- Closes the top of a small box-shaped camera head on a toy rover, and helps to keep the head's two sides apart. The head is an ornament, open at the rear.
- Datum: lower rear corner of the sides; x forward, z up, in mm.
- Sides: 2.5 thick, inner faces 40 apart, front edges at x = 33.5. Their top edges run forward from x = 10 at z = 24.
- Each side has a slot 10 x 2.5, centred at x = 23, z = 21.25.
- Front plate: stands at x = 29.5 to 32, top edge at z = 20. The roof should cover that edge.
- No load but handling and the odd bump.
- Pushed together by children, no glue. One per rover, 20,000 a year.

Two slots and a 40 mm gap ask for a flat plate with a tab at each end, laser-cut from 2.5 mm plywood to fill the slots' width. The tabs are 10.1 mm long for 10 mm slots, so they hold without glue, and 0.3 mm chamfers help small hands to start them.

The free choice is the length. I make it 21 mm, centred on the tabs. The roof then runs from x = 12.5 to 33.5: its front edge is flush with the sides and covers the front plate, and its rear edge stops short of the slope. With the tabs in the middle the piece is symmetrical, so it can't be fitted back to front or upside down.

The model, in build123d:

```python
"""Head roof. Origin in the middle of its underside, at x = 23, z = 20 from the lower rear corner of the sides."""

from build123d import *

PLY = 2.5  # thin craft sheet; set to each batch as measured, and the sides' slots follow it
TAB = 10  # length of every slot
TAB_GRIP = 0.1  # a tab is this much longer than its slot
TAB_LEAD = 0.3  # lead-in at a tab's corners
HEAD_INSIDE = 40
ROOF_L = 21


def tab(x, y, toward, height=PLY):
    """A tab standing on an edge at x, y; toward is its direction in degrees from +y."""
    with BuildSketch(mode=Mode.PRIVATE) as shape:
        Rectangle(TAB + TAB_GRIP, height, align=(Align.CENTER, Align.MIN))
        chamfer(shape.vertices().group_by(Axis.Y)[-1], TAB_LEAD)
    return Location((x, y), toward) * shape.sketch


def head_plate(length):
    """A plate that spans the head, with a tab for each side."""
    with BuildSketch(mode=Mode.PRIVATE) as plate:
        Rectangle(length, HEAD_INSIDE)
        add(tab(0, HEAD_INSIDE / 2, 0))
        add(tab(0, -HEAD_INSIDE / 2, 180))
    return plate.sketch


with BuildPart() as roof:
    extrude(head_plate(ROOF_L), amount=PLY)

result = roof.part
```
